A cargo drone's lid turns on two hinges at its rear. Each needs a bracket that brings the pivot down to the deck's side rail.

Measure y aft from the craft's middle and z from the floor; x is from the mid plane. The rail's outer face is at x = 275, from z = 560 to 610, and its web is free for fixing from y = 535 to 593. Behind that, a solid beam end stands outside the rail up to z = 610. The pivot is an M6 screw along x at y 684, z 1005. The lid's rib runs just inside the plane x = 275, behind a 1.6 mm washer. A 1 mm bulkhead crosses at y = 655 up to z = 980; it may be slotted from z = 925 upward. Cables begin at x = 285.

Allow 100 N at the pivot in any fore-and-aft or upright direction, gusts on the open lid included. 240 a year, left and right alike.

Rail and pivot share one plane, so the bracket can be a flat plate with no bend. I laser-cut it from 2 mm 5052; the same piece serves both sides.

It stands upright in front of the beam end, then leans back once it is above the deck, and reaches the bulkhead only where that may be slotted. The slot also steadies the thin plate sideways, where it is weakest.

Two M5 screws hold it to the rail, 34 mm apart, as far as the free web allows. With 100 N at the pivot, 420 mm above them, each takes 100 x 420 / 34 = 1.2 kN. The limb is about 48 mm wide just above the deck, where bending is 100 x 391 / 768 mm³ = 51 MPa, and it narrows toward the pivot. The pivot hole is 6.3 mm. Corners are rounded to 6 mm.

The part in build123d (millimetres):

```python
"""Hinge cheek. X = 0 is the rail's outer face, 275 from the mid plane; Y and Z are the brief's."""

from build123d import *

DECK_Z = 560
BEAM_H = 50
POST_Y = 625
BEAM_W = 60
BEAM_FACE = POST_Y + BEAM_W / 2  # the bulkheads are screwed to it
EYE_FACE = BEAM_FACE - BEAM_W
FLOOR_Z, MID_Z = DECK_Z + BEAM_H, DECK_Z + BEAM_H / 2
CLEAR = {3: 3.4, 4: 4.5, 5: 5.5, 6: 6.6, 8: 9}
HINGE_Y = 684
HINGE_Z = 1005
CHEEK_T, CHEEK_SCREWS, CHEEK_KNEE = 2, (548, 582), 925  # a flat cheek carries each hinge down to the rail


def holes(d, points, way, depth):
    add([Solid.make_cylinder(d / 2, depth, Plane(p, z_dir=way)) for p in points], mode=Mode.SUBTRACT)


def outline(points, radius=0.0):
    face = Face(Wire.make_polygon([(x, y, 0) for x, y in points]))
    face = face if face.normal_at().Z > 0 else -face
    return face.fillet_2d(radius, face.vertices()) if radius else face


PIVOT_HOLE = 6.3

front, rear = CHEEK_SCREWS[0] - 10, EYE_FACE - 2
with BuildPart() as cheek:
    with BuildSketch(Plane.YZ):
        add(outline([(front, DECK_Z + 10), (rear, DECK_Z + 10), (rear, FLOOR_Z + 4), (BEAM_FACE - 4, CHEEK_KNEE), (HINGE_Y + 16, HINGE_Z - 2), (HINGE_Y - 3, HINGE_Z + 18),
                     (BEAM_FACE - 33, CHEEK_KNEE + 12), (front + 6, FLOOR_Z)], 6))
    extrude(amount=CHEEK_T)
    holes(PIVOT_HOLE, [(0, HINGE_Y, HINGE_Z)], (1, 0, 0), CHEEK_T)
    holes(CLEAR[5], [(0, y, MID_Z) for y in CHEEK_SCREWS], (1, 0, 0), CHEEK_T)

result = cheek.part
```
